- Two braided cable trunks, 14 and 12 mm across, pass up the middle of a robot's turning base. They must be held fast below and above the joint, so that only the slack between twists.
- The joint turns 140 degrees each way, and the slack is about 1.07 m long.
- At each place two M5 screws stand 46 mm apart on a flat cast face. Measured along their line from the midpoint, the 14 mm trunk passes at +6 mm and the 12 mm trunk at -11 mm.
- Above the joint, an M5 earth screw with a cap head stands in the wall beside one end of the clamp. The top of its head is 8 mm from the line of the clamp's two screws.
- The cores are fine-stranded and have no hard sheath, so no edge may cut them.
- The trunks are already in place when they are gripped.
- Four pieces go into each robot: 1,200 a year.

Trunks that are already laid can't be threaded through a hole, so the clamp is split through both bores. Each half is a block of 60 x 11 x 16 mm, milled from acetal plate, which is smooth and whose edges are much softer than metal ones. Sharp edges on the half bores could still cut the cores, though, as the trunks flex against them at the mouths. So both mouths are rounded by 1 mm, which leaves 14 mm of each bore to grip. Along the split the rounding is 1.5 mm. Pressed down to 13.2 mm, the 14 mm trunk spreads to about 14.8 mm, 0.8 mm past each side of its bore, and a rounding of only 0.5 mm would let it in between the closing faces.

Its half bores are 13.2 and 11.2 mm, 0.8 mm under the trunks. The halves close face to face, so this difference sets the grip, and the screws need only hold them shut. They get 0.5 N m more than it takes to bring the faces together, which adds about 500 N. Below the joint, that presses 15 MPa under a cap head. Above it, the screws come through the casting into nuts, which bear on only 13.6 mm² of acetal, at 37 MPa. Full torque, over 5 kN on an M5, would press about 150 MPa under a cap head and sink it into the acetal, which yields near 65 MPa. Inside the mouths, 4.8 mm of material remains between the bores, 2.1 mm of it flat at the split, and 4.4 mm behind the larger one.

The trunks lie off centre, yet one shape serves for both halves: turned over about its long axis, a half meets its twin with the bores in line. That leaves one program and one drilling jig for 1,200 pieces. Plain 5.5 mm holes take the screws, which also hold the clamp to the casting.

Above the joint, the 16 mm block reaches 8 mm from its screws' line, just as far as the head of the earth screw. That leaves no gap for the tolerance of the cast wall. So the turntable's designer is asked to change the earth screw, before the clamps are fitted, to one with a button head, 2.75 mm high in place of 5 mm, which leaves 2.25 mm. The block keeps its 16 mm, and with it its grip.

The part in OpenSCAD (millimetres):

```openscad
// Trunk clamp.

$fn = 96;
eps = 0.01;

CLEARANCE = 5.5;  // for M5
TRUNKS = [[14, 6], [12, -11]];  // the power and the encoder trunk: diameter, and place in their clamps
// one half of such a clamp, its screws, and what its bores are smaller than the trunks
TRUNK_CLAMP_L = 60;
TRUNK_CLAMP_H = 11;
TRUNK_PITCH = 46;
TRUNK_GRIP = 0.8;
CLAMP_T = 16;
// no sharp edge touches the trunks: rounding along the split, and at the mouths; the second runs round the first, and must be smaller
TRUNK_SPLIT_R = 1.5;
TRUNK_MOUTH_R = 1;

// (radius, z) points of a wall with rounded ends: side 1 for a post, -1 for a bore
function wall(r, side) = [
    for (end = [-1, 1], i = [0 : 12])
        let (a = end < 0 ? -90 + 7.5 * i : 7.5 * i)
        [r + side * TRUNK_MOUTH_R * (cos(a) - 1),
         end * (CLAMP_T / 2 - TRUNK_MOUTH_R) + TRUNK_MOUTH_R * sin(a)]
];

// A rounded corner of the outline, with its ends rounded too
module corner_post() {
    rotate_extrude()
        polygon(concat([[0, -CLAMP_T / 2]], wall(TRUNK_SPLIT_R, 1), [[0, CLAMP_T / 2]]));
}

module block() {
    hull()
        for (x = [-1, 1], y = [TRUNK_SPLIT_R, TRUNK_CLAMP_H - TRUNK_SPLIT_R])
            translate([x * (TRUNK_CLAMP_L / 2 - TRUNK_SPLIT_R), y, 0])
                corner_post();
}

// A trunk's bore, flared at the mouths and rounded along the split
module trunk_bore(r) {
    top = CLAMP_T / 2 + eps;
    across = sqrt(pow(r + TRUNK_SPLIT_R, 2) - pow(TRUNK_SPLIT_R, 2));  // to the centre of the split's rounding

    rotate_extrude()
        polygon(concat(
            [[0, -top], [r + TRUNK_MOUTH_R, -top]],
            wall(r, -1),
            [[r + TRUNK_MOUTH_R, top], [0, top]]
        ));

    for (side = [0, 1])
        mirror([side, 0, 0])
            difference() {
                linear_extrude(height = 2 * top, center = true)
                    polygon([[0, -eps], [across, -eps], [across, TRUNK_SPLIT_R], [0, 0]]);
                translate([across, TRUNK_SPLIT_R, 0])
                    corner_post();
            }
}

difference() {
    block();

    for (trunk = TRUNKS)
        translate([trunk[1], 0, 0])
            trunk_bore((trunk[0] - TRUNK_GRIP) / 2);

    // clamp screws
    for (x = [-1, 1])
        translate([x * TRUNK_PITCH / 2, TRUNK_CLAMP_H + 1, 0])
            rotate([90, 0, 0])
                cylinder(d = CLEARANCE, h = TRUNK_CLAMP_H + 2);
}
```
